Under the platter of our automatic record player sits a small gear that drives the arm's cycle. 50,000 a year.

Datum: the lower end of the platter's hub, heights upward. The zinc hub is knurled, 18 mm across and 9.8 mm long, and ends at a step. It turns clockwise from above at up to 45 rpm.
- Cam gear: pitched for 94 teeth, with five left out so that it rests clear of the pinion between cycles, module 1, 20°, axis 60.15 mm away, between 0.7 and 4.3 mm. Tooth load up to 5 N.
- Trip plate: its heel, from 4.3 to 5.5 mm, must be pushed back by the pinion's teeth. One cycle is 94 to 26.
- Pawl: between 5.5 and 8.5 mm. Its tip rests 16.4 mm from the axis and creeps inward. A slight advance must be pushed back each turn; a large one must be struck squarely. The strike comes 39° anticlockwise from a tooth's centre.

It should run quietly without grease on the striker.

Two jobs share one moulding: a 26-tooth gear below and a striker above. Nylon 6 is tough enough for the knock and quiet against the other gear. At 5 N a tooth sees only about 4 MPa.

The teeth run from 0 to 5.1 mm. They cover the cam gear's full width and 0.8 mm of the trip plate's heel, yet stay 0.4 mm under the pawl. Above them a 23 mm collar reaches the hub's step at 9.8 mm and carries the striker.

The striker's tip runs at 15 mm radius. Its leading corner slopes by about 0.3 mm, so a pawl that has crept in slightly is wedged out again. A pawl that has come in farther meets the flat face and is driven.

The bore is moulded small with draft, then reamed to 17.9 mm, so it presses onto the knurled 18 mm hub. That leaves 2.8 mm under the tooth roots.

CAD program (CadQuery, mm):

```python
"""Pinion. The hub's lower end, the brief's datum, lies at z = -18.8."""

from math import acos, cos, degrees, pi, radians, sin, tan
import cadquery as cq


def polar(radius, angle, at=(0, 0)):
    return at[0] + radius * cos(radians(angle)), at[1] + radius * sin(radians(angle))


HUB_D = 18
HUB_Z = -18.8
SEAT_L = 9.8
MODULE = 1
PINION_N = 26
GEAR_TOP = -14.5
PAWL_STEP = 1.2
STRIKER_R, STRIKER_WAY, STRIKER_SLOPE = 15, 39, 0.3


def toothed(plane, teeth):
    """Involute teeth of 20 degrees."""
    pitch = MODULE * teeth / 2
    base, root, tip = pitch * cos(radians(20)), pitch - 1.25 * MODULE, pitch + MODULE
    involute = lambda r: tan(acos(min(base / r, 1))) - acos(min(base / r, 1))
    flank = [(r, degrees((pi / 2 - 0.15) / teeth + involute(pitch) - involute(r))) for r in (root, pitch, tip)]
    ways = [180 + 360 * k / teeth for k in range(teeth)]
    profile = plane.moveTo(*polar(root, ways[0] - flank[0][1]))
    for way, after in zip(ways, ways[1:] + [ways[0] + 360]):
        up, down = [polar(r, way - a) for r, a in flank], [polar(r, way + a) for r, a in flank[::-1]]
        profile = (
            profile.threePointArc(up[1], up[2])
            .lineTo(*down[0])
            .threePointArc(down[1], down[2])
            .threePointArc(polar(root, (way + after) / 2), polar(root, after - flank[0][1]))
        )
    return profile.close()


PINION_TOP = GEAR_TOP + PAWL_STEP - 0.4
PINION_BORE = HUB_D - 0.1
SEAT_H = HUB_Z + SEAT_L - PINION_TOP

gear = toothed(cq.Workplane("XY", origin=(0, 0, HUB_Z)), PINION_N).extrude(PINION_TOP - HUB_Z)

seat = cq.Workplane("XY", origin=(0, 0, PINION_TOP)).circle(23 / 2).extrude(SEAT_H, taper=1)

striker = (
    cq.Workplane("XY", origin=(0, 0, PINION_TOP))
    .polyline([(11, -1.2), (STRIKER_R - STRIKER_SLOPE, -1.2), (STRIKER_R + 0.04, -0.2), (STRIKER_R - 0.2, 1), (11, 2)])
    .close()
    .extrude(SEAT_H, taper=0.6)
    .rotate((0, 0, 0), (0, 0, 1), STRIKER_WAY)
)

bore = cq.Workplane("XY", origin=(0, 0, HUB_Z)).circle(PINION_BORE / 2).extrude(-HUB_Z)

result = gear.union(seat).union(striker).cut(bore)
```
